- Slides along two printed strips to report a small servo's position, joining one strip electrically to the other.
- Datum: centre of a peg on the slider's flat underside; x across, y along the travel, z up; mm.
- Peg: acetal, oblong, 1.0 across × 0.4, staked over with a rim 0.2 wide.
- Slider underside: 2.2 wide, from y −0.4 to 3.1.
- Strips: carbon and silver, each 0.6 wide, centred at x ±0.55, tops at z −0.675. At mid stroke they run from y −2.3 to 8.1.
- Travel ±4.5, with stops 0.4 beyond; side play ±0.05.
- Contact: 30 to 60 mN on each strip, in both directions of travel.
- Dry indoor air, tiny currents, 200,000 a year.

With 0.7 mm of height, the spring has to lie almost flat. I stamp it from 0.05 mm phosphor bronze and gold plate it, so that tiny currents pass reliably.

The root is 1.6 × 0.8 mm, with a 1.1 × 0.5 mm oblong hole for the peg. The hole's play of 0.05 mm all round would let the wiper turn by nearly 10° and swing the toes almost 0.5 mm, off their strips, so a jig holds it square while the peg is staked. Two fingers slope down at 15° and touch 2.87 mm from the peg, which keeps the contacts under the slider and on the strips at both stops. Each tapers from 0.7 to 0.25 mm, which spreads the bending along its length. At 0.25 mm the toe stays on its 0.6 mm strip with the side play used up. The toes turn up, so they slide both ways without digging in.

The shape is given as it sits. Free, the fingers point 8° lower, which I estimate gives 45 mN each. The root then sees 6 × 0.045 × 2.5 / (0.7 × 0.05²), about 390 MPa, so it needs spring temper.

The part in build123d (millimetres):

```python
"""Wiper. Flat root under z = 0 and two sloping, tapered fingers with turned-up toes"""

import math
from build123d import *

BASE_H = 0.7
PEG_L = 1.0
PEG_W = 0.4
PEG_PLAY = 0.1
TRACK_PITCH = 1.1
STRIP_T = 0.025
WIPER_T, WIPER_W, WIPER_ROOT_L, WIPER_NECK, WIPER_CHAMFER = 0.05, 1.6, 0.8, 0.05, 0.2
FINGER_ROOT_W, FINGER_W, FINGER_SLOPE, TOE_ANGLE, TOE_L, WIPER_R = 0.7, 0.25, 15, 45, 0.12, 0.3
FINGER_DROP = BASE_H - WIPER_T - STRIP_T
FINGER_L = (FINGER_DROP - (2 * WIPER_R + WIPER_T) * (1 - math.cos(math.radians(FINGER_SLOPE)))) / math.sin(math.radians(FINGER_SLOPE))
FINGER_REACH = (WIPER_ROOT_L / 2 + WIPER_NECK + (2 * WIPER_R + WIPER_T) * math.sin(math.radians(FINGER_SLOPE))
                + FINGER_L * math.cos(math.radians(FINGER_SLOPE)))


def across(y):
    """The x-z plane at y; its normal points to -y."""
    return Plane.XZ.offset(-y)


mid_r, root, side = WIPER_R + WIPER_T / 2, WIPER_ROOT_L / 2, WIPER_W / 2
inner, outer = (TRACK_PITCH - FINGER_W) / 2, (TRACK_PITCH + FINGER_W) / 2
with BuildPart() as wiper:
    with BuildLine(Plane.YZ) as spine:
        flat = Line((-root, -WIPER_T / 2), (root + WIPER_NECK, -WIPER_T / 2))
        knee = JernArc(flat @ 1, flat % 1, mid_r, -FINGER_SLOPE)
        finger = PolarLine(knee @ 1, FINGER_L, -FINGER_SLOPE)
        heel = JernArc(finger @ 1, finger % 1, mid_r, TOE_ANGLE)
        PolarLine(heel @ 1, TOE_L, TOE_ANGLE - FINGER_SLOPE)
    with BuildSketch(across(-root)):
        with Locations((0, -WIPER_T / 2)):
            Rectangle(WIPER_W, WIPER_T)
    sweep(path=spine.line)
    waist, beyond = (finger @ 1).Y, FINGER_REACH + 1
    with BuildSketch():
        Polygon((0, -root), (side - WIPER_CHAMFER, -root), (side, WIPER_CHAMFER - root), (side, root), (outer, waist), (outer, beyond),
                (inner, beyond), (inner, waist), (side - FINGER_ROOT_W, root), (0, root), align=None)
        mirror(about=Plane.YZ)
        SlotOverall(PEG_L + PEG_PLAY, PEG_W + PEG_PLAY, mode=Mode.SUBTRACT)
    extrude(amount=-BASE_H, mode=Mode.INTERSECT)

result = wiper.part
```
